One soft piece is to be push button and charging-port flap on a cat toy car. Measure from the centre of its seat on the side panel: x forward, z outward, mm.

The seat is 19 × 14.6, on a panel 1.3 thick. Openings in the panel: the rear part of a 17.2 × 12.8 stadium, cut off at x −1.9; a slot 2.1 × 3.5 high at x 1.2; and the USB-C socket at x 4.7. The socket's mouth is 2.56 × 8.34 high and starts at z −0.15; its tongue starts at z −1.85. Behind the panel are 1.4 pegs, 8.1 from x −2.2 at 105, 180 and 255 degrees, and room to z −2.7. The switch's stem ends at z −1.35, behind the slot, and needs 1.6 N over 0.2.

The owner peels the front open by 90 degrees to charge. Claws must not pull the piece off or find a way inside. 200,000 a year.

Peeling, pressing and plugging in one piece call for rubber: silicone of 70 Shore A, compression moulded.

The pad is 17 × 12.6 mm and 1.2 thick. Round the plunger its back is hollowed by 0.55 mm. This leaves a 0.65 mm web that bends under a finger, with more travel than the switch's 0.2 mm. The plunger, 1.6 × 3 mm, reaches z −1.35 and so rests on the stem.

A bung 0.1 mm larger than the socket's mouth holds the flap shut. It is 1.5 mm long and stops short of the tongue.

The rear end fills its opening and spreads behind the panel into a flange, 3.6 mm wider and 1.1 thick, with holes for the three pegs. A claw that pulls on the pad pulls the flange against the panel, and the pegs keep it from creeping out through the opening.

The part in CadQuery (millimetres):

```python
"""Button pad. Button and socket flap in one, 70 Shore A; z points outward from its back."""

from math import cos, radians, sin, tan
import cadquery as cq

wall = 1.6
draft = 0.5
gap = 0.1  # small clearances, and the bung's oversize
side_y = 20.25
groove_h = 0.3
board_t = 1
side_board_x = 33.4
pad_x = 31.3
pad_l = 17
pad_h = 12.6
pad_t = 1.2
pad_y = side_y - groove_h
usb_h = 3.26
usb_mouth = (8.34, 2.56)
button_stroke = 0.55
usb_x = side_board_x + board_t + usb_h / 2
switch_y = 16.5
switch_reach = 2.1
plunger_w = 1.6
plunger_h = 3
flap_root = -1.8
plunger_x, anchor_end = side_board_x - plunger_w / 2 - gap, flap_root - 2 * gap
anchor_w, anchor_t, peg_d, peg_angles = 3.6, 1.1, 1.4, (105, 180, 255)


def rib(xs, ys, end, root, r, slope=draft):
    """A rib or pocket along z that spans xs and ys at its end, with corners of radius r."""
    middle, length, width = (sum(xs) / 2, sum(ys) / 2), abs(xs[1] - xs[0]), abs(ys[1] - ys[0])
    sections = []
    for z, more in ((root, abs(root - end) * tan(radians(slope))), (end, 0)):
        section = cq.Sketch().rect(length + 2 * more, width + 2 * more).vertices().fillet(r + more).reset()
        sections.append(section.moved(cq.Location(cq.Vector(*middle, z))))
    return cq.Workplane("XY").placeSketch(*sections).loft(ruled=True)


def about(middle, size):
    return middle - size / 2, middle + size / 2


def polar(r, angle):
    return r * cos(radians(angle)), r * sin(radians(angle))


def anchor_outline(z, more):
    """The button pad's fixed rear end at height z, more outside its edge."""
    r, x, end = pad_h / 2 + more, -(pad_l - pad_h) / 2, anchor_end + min(more, gap)
    return (
        cq.Workplane("XY", origin=(0, 0, z))
        .moveTo(end, r)
        .lineTo(x, r)
        .threePointArc((x - r, 0), (x, -r))
        .lineTo(end, -r)
        .close()
    )


def anchor_pegs():
    return [(x - (pad_l - pad_h) / 2, y) for x, y in (polar((pad_h + anchor_w) / 2, angle) for angle in peg_angles)]


panel_t = pad_y - side_y + wall
pad = cq.Workplane("XY").slot2D(pad_l, pad_h).extrude(pad_t).faces(">Z").edges().fillet(0.6)

# Thin web round the plunger, which rests on the switch
pad = pad.cut(rib((flap_root + 2 * gap, usb_x - pad_x - 1.6), about(0, 8), button_stroke, 0, r=1.5))
plunger = (
    cq.Workplane("XY", origin=(plunger_x - pad_x, 0, button_stroke))
    .slot2D(plunger_h, plunger_w, 90)
    .extrude(switch_y + switch_reach - pad_y - button_stroke)
)

# Bung that grips in the socket's mouth, clear of its tongue
bung = (
    cq.Workplane("XY", origin=(usb_x - pad_x, 0, 0))
    .slot2D(usb_mouth[0] + gap, usb_mouth[1] + gap, 90)
    .rect(1, 6.9)
    .extrude(-1.5)
)

# Its rear end passes through the panel; the flange lies on three pegs, and the room behind it ends at z -2.7, too near for it to slip off them
anchor = anchor_outline(0, 0).extrude(-panel_t)
flange = anchor_outline(-panel_t, anchor_w).pushPoints(anchor_pegs()).circle(peg_d / 2).extrude(-anchor_t)

result = pad.union(plunger).union(bung).union(anchor).union(flange)
```
